A welding robot stands on a hollow steel column. This plate is the foot at the column's lower end, and bolts it to a levelled plate on the floor.

- Column: 500 mm square outside, corners rounded 24 mm, centred on the plate and welded to its upper face.
- Supports: four round pads, 70 mm in diameter, centred at x ±272, y ±248 mm from the column's axis. An M16 bolt passes down through each.
- A socket key must reach every bolt beside the column.
- Load: an overturning moment of 15 kNm in any direction.
- Mass: 40 kg at most, for handling into the welding jig.
- Painted, in a workshop with grinding dust and wet floors.
- 400 a year.

The worst moment acts across a diagonal. Opposite bolts are 736 mm apart, so one bolt takes 15,000 / 0.736 = 20.4 kN. It stands 27 mm from the column's rounded corner. Over a strip as wide as the 70 mm pad, a 25 mm plate sees 20,400 × 27 / (70 × 25² / 6) = 76 MPa, which plain S235 carries easily.

The outline is 590 × 560 mm, just enough to surround the bolt holes. Bolt heads clear the column by 15 mm, leaving space for the weld and key. A 400 mm square opening removes 31 kg and leaves about 33 kg, while a 42 mm ledge remains inside the column wall.

The plate is laser cut and its four 17.5 mm holes are drilled. Outline and opening get 1 mm chamfers on both faces, since paint thins on sharp edges.

CAD program (FreeCAD, mm):

```python
"""Foot plate."""

import FreeCAD as App
import Part
from FreeCAD import Vector

CLEAR = {3: 3.4, 4: 4.5, 5: 5.5, 6: 6.6, 8: 9, 10: 11, 12: 13.5, 16: 17.5, 20: 22}
PLATE_EDGE = 1
FOOT = (590, 560, 25)


def corners(x, y):
    return [(x, y), (-x, y), (-x, -y), (x, -y)]


FOOT_BOLT_XY = corners(FOOT[0] / 2 - 23, FOOT[1] / 2 - 32)


def screw_holes(places, size, grip):
    """Clearance holes under screw heads that bear at places."""
    return [Part.makeCylinder(CLEAR[size] / 2, grip + 1, place, Vector(0, 0, -1)) for place in places]


def centred(width, height, thickness, r):
    """A block on z = 0 with rounded upright edges."""
    block = Part.makeBox(width, height, thickness, Vector(-width / 2, -height / 2, 0))
    upright = [e for e in block.Edges if abs(e.CenterOfMass.z - thickness / 2) < 0.01]
    return block.makeFillet(r, upright)


def dressed_plate(flat, thickness, size=PLATE_EDGE):
    """A plate, chamfered on both faces round its outline, and round its openings."""
    rims = [e for e in flat.Edges if abs(e.CenterOfMass.z - thickness / 2) > thickness / 2 - 0.01]
    return flat.makeChamfer(size, rims)


def foot_blank():
    return centred(*FOOT, 20).cut(centred(400, 400, FOOT[2], 40)).Solids[0]


plate = dressed_plate(foot_blank(), FOOT[2])
plate = plate.cut(screw_holes([Vector(x, y, FOOT[2]) for x, y in FOOT_BOLT_XY], 16, FOOT[2]))

result = plate
Part.show(result)
```
